- Job: takes the motor's drive to the hollow input of a robot's swivel reducer.
- Pinion: 22 teeth, module 2.5, 20 degrees, teeth 30 mm long; centre distance 150 mm.
- Reducer sleeve: 150 mm outside, with a 112 mm spigot 8 mm high; six M8 threads on a 132 mm circle, 20 deep. The pinion's teeth start 3 mm below the sleeve's end face.
- A cable tube passes through the middle, 90 mm outside.
- Load: 350 N m at peak, in both directions; up to 670 rpm.
- Runs in grease in a closed room.
- 300 a year.

A centre distance of 150 mm with 22 teeth of module 2.5 leaves 98 teeth for this wheel. At its 122.5 mm pitch radius the peak torque gives 350 / 0.1225 = 2,860 N.

I make the wheel 24 mm wide, so the longer pinion overlaps it by 3 mm on each side and small errors in height don't matter. Bending at the tooth root is about 2,860 / (24 × 2.5 × 0.45) = 106 MPa, which is modest for case-hardened 16MnCr5. The hard case is there for wear under reversing load.

The blank is turned from a ring, drilled, hobbed, hardened and ground. Its 112 mm bore centres it on the spigot. Six 9 mm holes take the M8 screws, whose clamping carries the torque by friction: 6 × 24 kN × 0.15 × 0.066 m = 1,430 N m. A key isn't needed. The wheel is a plain disc, without a hub or recess.

The part in FreeCAD (millimetres):

```python
"""Swivel wheel."""

import math
import FreeCAD as App
import Part
from FreeCAD import Vector

CLEAR = {3: 3.4, 4: 4.5, 5: 5.5, 6: 6.6, 8: 9, 10: 11, 12: 13.5, 16: 17.5}
SWIVEL_MODULE, SWIVEL_TEETH = 2.5, (22, 98)
BACKLASH = 0.12
GEAR_W = 24
BREAK = 0.5
SWIVEL_WHEEL_BORE = 112
SWIVEL_WHEEL_BOLTS = (6, 132, 8)


def polar(r, angle):
    return r * math.cos(math.radians(angle)), r * math.sin(math.radians(angle))


def circle_of(count, pcd):
    return [polar(pcd / 2, 180 / count + 360 * k / count) for k in range(count)]


def tooth_gaps(module, teeth, start, end):
    """What the hob takes from a blank: 20 degree involutes, a tooth on +x."""
    pitch, angle = module * teeth / 2, math.radians(20)
    base, root, tip = pitch * math.cos(angle), pitch - 1.25 * module, pitch + module + 0.6

    def involute(r):
        a = math.acos(min(base / r, 1))
        return math.tan(a) - a

    def half_gap(r):
        return math.degrees((math.pi * module / 2 + BACKLASH) / 2 / pitch + involute(r) - involute(pitch))

    radii = (root, (root + tip) / 2, tip)
    left, right = [[Vector(*polar(r, 180 / teeth + s * half_gap(r)), start) for r in radii] for s in (1, -1)]
    outline = Part.Wire([
        Part.Arc(*right).toShape(),
        Part.LineSegment(right[-1], left[-1]).toShape(),
        Part.Arc(*left[::-1]).toShape(),
        Part.LineSegment(left[0], right[0]).toShape(),
    ])
    gap = Part.Face(outline).extrude(Vector(0, 0, end - start))
    return [gap.rotated(Vector(0, 0, 0), Vector(0, 0, 1), 360 * k / teeth) for k in range(teeth)]


def wheel_blank(module, teeth, bore, width):
    """A disc with a bore that is chamfered at both ends."""
    tip = module * (teeth + 2) / 2
    blank = Part.makeCylinder(tip, width).cut(Part.makeCylinder(bore / 2, width))
    rims = [e for e in blank.Edges if isinstance(e.Curve, Part.Circle) and abs(e.Curve.Radius - bore / 2) < 1e-6]
    blank = blank.makeChamfer(BREAK, rims)
    # the seam of the rim lies in a tooth gap, so that each tip stays one face
    return blank.rotated(Vector(0, 0, 0), Vector(0, 0, 1), 180 / teeth)


def bolt_circle(bolts, start, end):
    count, pcd, size = bolts
    return [Part.makeCylinder(CLEAR[size] / 2, end - start, Vector(x, y, start)) for x, y in circle_of(count, pcd)]


module = SWIVEL_MODULE
teeth = SWIVEL_TEETH[1]
bore = SWIVEL_WHEEL_BORE
width = GEAR_W

gear = wheel_blank(module, teeth, bore, width)
gear = gear.cut(tooth_gaps(module, teeth, -1, width + 1))
gear = gear.cut(bolt_circle(SWIVEL_WHEEL_BOLTS, -1, width + 1))

result = gear
Part.show(result)
```
